- Open-topped base of a 2U rack computer. It carries up to 20 kg of contents and rests on the rack's support rails.
- Datum, in mm: front panel's face y = 0, centreline x = 0, underside z = 0.
- Floor holes for pressed-in posts and studs: 7.1 at x = -208, -38, 208 by y = 170, 448; 4.0 at x = -60, 192 by y = 520, 546 and at (-185, 70); 4.2 at (-59.5, 60).
- Front panel, 1.2 thick: M3 screws from the front at z = 6.5, x = -192, 7, 48, 192. Behind it a power inlet fills x = -178 to -109, down to z = 2.5.
- Lid: skirts' inner faces at x = ±219.3 and y = 560.3, down to z = 76. M3 screws at z = 80.5: sides at y = 17 (into the panel's flange) and 182, rear at x = ±120.
- Below the skirts, 450 wide at most.
- Warm air leaves through the sides, without a fan.
- 10,000 a year; no press takes this sheet.

With no large press, the tray is turret punched from 1.2 mm DC01 steel, folded on a brake and powder coated. One blank gives floor, sides, rear wall and front lip.

The walls stand 438 mm apart over their outer faces, which leaves 0.3 mm a side under the lid's skirts for powder and bend scatter. The lip is 10 mm high and stops 1.5 mm short of the inlet on either side.

Each side has 126 vents of 12 x 6 mm, and four larger slots behind them. The vents sit in panels pressed 1.2 mm inward, which stiffen the pierced sheet. A 540 mm rib, 2.5 mm high, stiffens the wall above them; its foot ends at z = 75.3, just under the lid's skirt.

Bare sheet would give an M3 screw little more than two turns. Formed collars bring the thread to 2.3 mm, over four turns. At y = 17 the wall has a clearance hole, as that screw bites in the panel's flange. The lower front corners are cut away.

CAD program (FreeCAD, mm):

```python
"""Tray."""

import math

import FreeCAD as App
import Part
from FreeCAD import Vector

HALF_W, DEPTH, HEIGHT = 219, 560, 86
SHEET, LID_T, PLAY = 1.21, 0.91, 0.3  # the play takes the powder and the bends' scatter
WALL_H = HEIGHT - 2 * LID_T
CORNER_X, CORNER_Y, LIP_H = 206, 25, 10  # the lower front corners are cut away
LID_SCREW_Z = 80.5
LID_SCREW_Y = (17, 182)
REAR_SCREW_X = (-120, 120)
M3_CLEAR = 3.6
COLLAR_H = 1.1
VENT_L, VENT_H, VENT_PITCH, VENT_MID = 12, 6, 17, 37
FIELD_Z = [VENT_MID + side * 14.7 for side in (-1, 1)]  # two recessed panels to a field, with a bar between them
VENT_Z = [z + 8.3 * k for z in FIELD_Z for k in (-1, 0, 1)]
FIELDS = [(85.5, 6), (228, 7), (387.5, 8)]  # middle, columns
FIELD_MARGIN, FIELD_H, FIELD_DEEP, FIELD_R = 13, 25.1, 1.2, 2
RIB_Z, RIB_L, RIB_W, RIB_H, RIB_R = 71.5, 540, 2.5, 2.5, 1
SLOTS = [(487, 51, VENT_L, 22), (522, 57, 20, VENT_H), (508, 22, 50, VENT_H), (508, 13, 50, VENT_H)]  # y, z, length, height
PORT_X = (27.5, 157.5)
BLOCK_SCREW_X = (-20.5, 20.5)
LIP_SCREW_Z = 6.5
MAINS = (-143.5, 32)
LIP_GAP = (MAINS[0] - 36, MAINS[0] + 36)  # the tray's lip leaves room for the inlet's flange
LIP_SCREWS = [(x, LIP_SCREW_Z) for x in (-192, *(PORT_X[0] + dx for dx in BLOCK_SCREW_X), 192)]
POST_M3 = 4.2
POST_M4 = 7.1
TAB_SCREW = (-59.5, 60)
PLATE_POSTS = [(x, y) for x in (-208, -38, 208) for y in (170, 448)]
BUS_Y = (520, 546)
INSULATOR_X = (-60, 192)
INSULATORS = [(x, y) for x in INSULATOR_X for y in BUS_Y]
EARTH_STUD = (-185, 70)
STUD_D = 4

X, Y, Z = Vector(1, 0, 0), Vector(0, 1, 0), Vector(0, 0, 1)


def span(x, y, z):
    """A block between limits."""
    return Part.makeBox(x[1] - x[0], y[1] - y[0], z[1] - z[0], Vector(x[0], y[0], z[0]))


def flange(root, outward, inside, length, reach, t):
    """A square flange whose bend starts at root, on the sheet's outer face."""
    normal = outward.cross(inside)
    s = math.sqrt(0.5)

    def at(u, v):
        return root + outward * u + inside * v - normal * (length / 2)

    profile = [
        Part.Arc(at(0, 0), at(2 * t * s, 2 * t * (1 - s)), at(2 * t, 2 * t)),
        Part.LineSegment(at(2 * t, 2 * t), at(2 * t, reach)),
        Part.LineSegment(at(2 * t, reach), at(t, reach)),
        Part.LineSegment(at(t, reach), at(t, 2 * t)),
        Part.Arc(at(t, 2 * t), at(t * s, t * (2 - s)), at(0, t)),
        Part.LineSegment(at(0, t), at(0, 0)),
    ]
    wire = Part.Wire([edge.toShape() for edge in profile])
    return Part.Face(wire).extrude(normal * length)


def prism(points, way):
    """A polygon, extruded."""
    return Part.Face(Part.makePolygon(points + points[:1])).extrude(way)


def emboss(body, at, way, length, width, radius, height):
    """A flat-topped form that rises from a face of the sheet, its length along Y."""
    a, b = length / 2 - radius, width / 2 - radius  # the centres of the corners
    foot = radius + height
    lengthwise = prism(
        [Vector(-a, -b - foot, 0), Vector(-a, b + foot, 0), Vector(-a, b + radius, height), Vector(-a, -b - radius, height)],
        Vector(2 * a, 0, 0),
    )
    crosswise = prism(
        [Vector(-a - foot, -b, 0), Vector(a + foot, -b, 0), Vector(a + radius, -b, height), Vector(-a - radius, -b, height)],
        Vector(0, 2 * b, 0),
    )
    corners = []
    for k, (x, y) in enumerate([(a, b), (-a, b), (-a, -b), (a, -b)]):
        centre = Vector(x, y, 0)
        corners.append(Part.makeCone(foot, radius, height, centre, Z, 90).rotated(centre, Z, 90 * k))
    form = lengthwise.multiFuse([crosswise, *corners]).removeSplitter()
    form.Placement = App.Placement(at, App.Rotation(Y, way.cross(Y), way))
    return body.fuse(form).cut(form.translated(way * -SHEET))


def collar(body, at, way):
    """An extruded hole, tapped M3, on the sheet's inner face."""
    ring = Part.makeCylinder((3 + SHEET) / 2, COLLAR_H, at, way)
    bore = Part.makeCylinder(3 / 2, 4 * SHEET, at - way * (2 * SHEET), way)
    return body.fuse(ring).cut(bore)


def holes(body, places, way, diameter, depth=6):
    """Holes that reach to both sides of a plane."""
    return body.cut([Part.makeCylinder(diameter / 2, 2 * depth, at - way * depth, way) for at in places])


def field_length(columns):
    return (columns - 1) * VENT_PITCH + 2 * FIELD_MARGIN


bend, inner = 2 * SHEET, HALF_W - SHEET

side = flange(
    Vector(HALF_W - bend, (CORNER_Y + DEPTH - bend) / 2, 0), X, Z, DEPTH - bend - CORNER_Y, WALL_H, SHEET
).fuse(span((inner, HALF_W), (SHEET + PLAY, CORNER_Y), (LIP_H, WALL_H))).removeSplitter()
side = emboss(side, Vector(HALF_W, DEPTH / 2, RIB_Z), X, RIB_L, RIB_W, RIB_R, RIB_H)
for y, columns in FIELDS:
    for z in FIELD_Z:
        side = emboss(side, Vector(inner, y, z), -X, field_length(columns), FIELD_H, FIELD_R, FIELD_DEEP)

vents = [
    (y + (k - (columns - 1) / 2) * VENT_PITCH, z, VENT_L, VENT_H)
    for y, columns in FIELDS
    for z in VENT_Z
    for k in range(columns)
]
side = side.cut([
    span((HALF_W - 3 * SHEET, HALF_W), (y - length / 2, y + length / 2), (z - height / 2, z + height / 2))
    for y, z, length, height in vents + SLOTS
])
side = holes(side, [Vector(HALF_W, LID_SCREW_Y[0], LID_SCREW_Z)], X, M3_CLEAR)
side = collar(side, Vector(inner, LID_SCREW_Y[1], LID_SCREW_Z), -X)

tray = span((bend - HALF_W, HALF_W - bend), (CORNER_Y, DEPTH - bend), (0, SHEET)).multiFuse([
    span((-CORNER_X, CORNER_X), (SHEET + bend, CORNER_Y), (0, SHEET)),
    side,
    side.mirror(Vector(0, 0, 0), X),
    flange(Vector(0, DEPTH - bend, 0), Y, Z, 2 * (HALF_W - bend), WALL_H, SHEET),  # rear wall
])
for left, right in ((-CORNER_X, LIP_GAP[0]), (LIP_GAP[1], CORNER_X)):
    tray = tray.fuse(flange(Vector((left + right) / 2, SHEET + bend, 0), -Y, Z, right - left, LIP_H, SHEET))
for x in REAR_SCREW_X:
    tray = collar(tray, Vector(x, DEPTH - SHEET, LID_SCREW_Z), -Y)
for x, z in LIP_SCREWS:
    tray = collar(tray, Vector(x, 2 * SHEET, z), Y)
tray = holes(tray, [Vector(*TAB_SCREW, 0)], Z, POST_M3)
tray = holes(tray, [Vector(x, y, 0) for x, y in PLATE_POSTS], Z, POST_M4)
tray = holes(tray, [Vector(x, y, 0) for x, y in [EARTH_STUD, *INSULATORS]], Z, STUD_D)

result = tray.removeSplitter()
Part.show(result)
```
